- The rack turns a pinion half a turn as an air cylinder moves it 86 mm forward.
- Datum: the rack's rear face, on the rod's axis.
- Pinion: module 2.5, 22 teeth, 20°, 20 mm wide. Its axis is 39 mm above the datum and, drawn in, 94.25 mm ahead.
- Backing pad: directly under the pinion, 11 to 11.05 mm below the datum. The rack slides onto it from behind when fitted.
- Rod: tenon 11.96 mm, 23 mm long, then an M10 stud to 37 mm, tightened to 10 kN. A 6 m6 × 24 mm pin crosses at 16.5 mm.
- Cylinder foot: top face 16 mm below the datum.
- Loads: 800 N at work, 3.9 kN at the stops.
- Damp food room, a million swings, 200 racks a year.

A million swings in damp air call for teeth that are both hard and stainless. The rack is sawn from 25 mm square bar of 420 steel; its teeth are cut across the full width and induction hardened.

The pinion puts the pitch line 11.5 mm above the rod and the pad puts the back 11 mm below it. With 2.5 mm of tooth above the pitch line, that makes exactly 25 mm. One tooth loaded at its tip sees 6 × 3,900 × 5.63 / (20 × 6.2²) = 171 MPa.

The length is 116.5 mm. Run out, 8.25 mm of teeth remain behind the mesh. Drawn in, the flat back reaches 5.25 mm past the pinion's axis, and a 17 mm bevel at 45° then leads the nose onto it.

A 12 mm reamed socket centres the rod, and the M10 thread beyond draws it in. Only 2.4 mm separates the socket from the tooth roots, and 1.9 mm at its mouth, so the hardened skin must stay shallower than that. The pin hole is reamed to 5.99 mm for a press fit.

The model, in CadQuery:

```python
"""Rack. The rod's axis is x, the rear face at x = 0."""

from math import pi, radians, tan
import cadquery as cq

DRILL_POINT = 140
MODULE, PRESSURE_ANGLE, TEETH = 2.5, 20, 15
PITCH = pi * MODULE
RACK_L, RACK_W, RACK_H = 116.5, 25, 25
RACK_BACK = -11  # below the rod's axis
RACK_TOP = RACK_BACK + RACK_H
TOOTH_DEPTH = 2.25 * MODULE
NOSE_BEVEL = 17
CREST_R, ROOT_R = 0.5, 0.6
# Bores: d, depth, drill, drilled, mouth
SOCKET = (12, 24, 11.8, 25, 13)  # H7, centres the rod
SOCKET_THREAD = (10, 40, 8.5, 43, 11)  # M10 beyond the socket, draws the rack onto the rod's shoulder
PIN_D = 6
PIN_AT = 16.5
PIN_MOUTH = 7.2
PIN_HOLE_D = PIN_D - 0.01


def drilled(d, depth, drill, drilled_depth, mouth_d):
    """What drill, countersink and tap or reamer take out, from x = 0 toward -x."""
    r, core, mouth = d / 2, drill / 2, mouth_d / 2
    point = core / tan(radians(DRILL_POINT / 2))
    return (
        cq.Workplane("XY")
        .polyline([(0, 0), (0, mouth), (r - mouth, r), (-depth, r), (-depth, core),
                   (-drilled_depth, core), (-drilled_depth - point, 0)])
        .close()
        .revolve(360, (0, 0, 0), (1, 0, 0))
    )


flank = tan(radians(PRESSURE_ANGLE))
mouth, root = PITCH / 4 + MODULE * flank, PITCH / 4 - 1.25 * MODULE * flank
root_z = RACK_TOP - TOOTH_DEPTH

rack = (
    cq.Workplane("XZ")
    .polyline([(0, RACK_BACK), (0, RACK_TOP), (-RACK_L, RACK_TOP), (-RACK_L, RACK_BACK + NOSE_BEVEL),
               (NOSE_BEVEL - RACK_L, RACK_BACK)])
    .close()
    .extrude(RACK_W / 2, both=True)
)

# Tooth gaps
gap = (
    cq.Workplane("XZ")
    .polyline([(-mouth, RACK_TOP), (-root, root_z), (root, root_z), (mouth, RACK_TOP)])
    .close()
    .extrude(RACK_W, both=True)
)
for k in range(TEETH + 1):
    rack = rack.cut(gap.translate((-k * PITCH, 0, 0)))

rack = rack.edges("|Y").edges(">Z").fillet(CREST_R)
# The half gap at the rear face has only one root corner
root_corners = cq.selectors.BoxSelector((-RACK_L, -1, root_z - 0.1), (-root / 2, 1, root_z + 0.1))
rack = rack.edges("|Y").edges(root_corners).fillet(ROOT_R)

rack = rack.cut(drilled(*SOCKET)).cut(drilled(*SOCKET_THREAD))

# Pin hole, countersunk from both sides
for side in ("<Y", ">Y"):
    rack = (
        rack.faces(side)
        .workplane(origin=(-PIN_AT, 0, 0))
        .cskHole(PIN_HOLE_D, PIN_MOUTH, 90, depth=RACK_W / 2)
    )

result = rack
```
